One double gear should serve two drives in a robot vacuum: both wheels and the main brush, three a robot, 150,000 a year. It turns on a fixed 2 mm steel pin between two bosses 10.4 mm apart. Heights below are from the lower boss.

It is driven by a 12-tooth pinion, module 0.5, shift +0.3, at 14 mm centres, present from 6.8 to 10.4 mm. In the wheels it drives a 50-tooth acetal gear, module 0.8, shift -0.3, at 24.8 mm, from 1.2 to 6.7 mm. In the brush drive it meets a 24-tooth acetal gear, module 0.8, no shift, at 14.6 mm, from 0.4 to 6.4 mm. Peak torque on it is 0.12 N·m in both; speeds are 330 and 2,200 rpm. The drives are greased and closed. Quiet running matters, since people are in the room.

The centre distances settle the teeth: 44 of module 0.5 on the driven side and 12 of module 0.8 on the driving side. Twelve teeth would be undercut, so they get a shift of +0.3; the 44 get -0.3, which keeps the 14 mm centres.

Its partners below are acetal, so I mould this one in nylon 6: unlike plastics wear less and run quieter together. The small gear is 7 mm long, to cover both partners' heights, and the large one 3 mm, 10 mm in all, with 0.4 mm of end play.

At 0.12 N·m the tooth force is 0.12/0.0048 = 25 N. On the wheel drive's 5.5 mm of contact, with a form factor of 0.3, that bends the tooth with 25/(5.5 × 0.8 × 0.3) = 19 MPa, which damp nylon carries for short peaks. The bore is 2.1 mm, for running play; swelling widens it along with the gear, so it doesn't seize on the pin. What swelling closes is the backlash, 0.16 × 0.5 = 0.08 mm at the large gear. From dry to damp, nylon 6 grows by some 1%, which adds 0.11 mm to the 11 mm pitch radius and takes 2 × 0.11 × tan 20° = 0.08 mm, all of it. So the mould must be cut for teeth that reach their drawn size in ordinary room air, not dry from the press; damp then takes only about half.

The model, in FreeCAD:

```python
"""Coarse cluster gear."""

import math

import FreeCAD as App
import Part
from FreeCAD import Vector

WHEEL_44 = (0.5, 44, -0.3)
COARSE_PINION = (0.8, 12, 0.3)
BACKLASH = 0.16  # of the module, for a pair
PIN_BORE = 2.1
FINE_FACE = 3
COARSE_FACE = 6


def pin(x, y, d, z0, z1):
    return Part.makeCylinder(d / 2, z1 - z0, Vector(x, y, z0))


def teeth(module, count, shift, gap_on_x=False):
    """The outline of an involute spur gear of 20 degrees, with a tooth or a gap on the x axis."""
    pitch_r, pressure = module * count / 2, math.radians(20)
    base, tip, root = pitch_r * math.cos(pressure), pitch_r + module * (1 + shift), pitch_r - module * (1.25 - shift)
    involute = lambda a: math.tan(a) - a
    half = lambda r: (math.pi / 2 + 2 * shift * math.tan(pressure) - BACKLASH / 2) / count + involute(pressure) - involute(math.acos(base / r))
    at = lambda r, a: Vector(r * math.cos(a), r * math.sin(a), 0)
    low, step, edges = max(base, root), 2 * math.pi / count, []
    flank = (low, 0.55 * low + 0.45 * tip, tip)
    for k in range(count):
        a = (k + 0.5 * gap_on_x) * step
        edges.append(Part.Arc(*[at(r, a - half(r)) for r in flank]).toShape())
        edges.append(Part.LineSegment(at(tip, a - half(tip)), at(tip, a + half(tip))).toShape())
        edges.append(Part.Arc(*[at(r, a + half(r)) for r in flank[::-1]]).toShape())
        floor = [at(low, a + half(low)), at(low, a + step - half(low))]
        if root < low:
            floor[1:1] = [at(root, a + 1.15 * half(low)), at(root, a + step - 1.15 * half(low))]
        edges += [Part.LineSegment(p, q).toShape() for p, q in zip(floor, floor[1:])]
    return Part.Face(Part.Wire(edges))


small = COARSE_PINION
face = COARSE_FACE + 1

pinion = teeth(*small).extrude(Vector(0, 0, face))
wheel = teeth(*WHEEL_44, gap_on_x=True).translated(Vector(0, 0, face)).extrude(Vector(0, 0, FINE_FACE))
gear = pinion.fuse(wheel).removeSplitter()
gear = gear.cut(pin(0, 0, PIN_BORE, 0, face + FINE_FACE))

result = gear
Part.show(result)
```
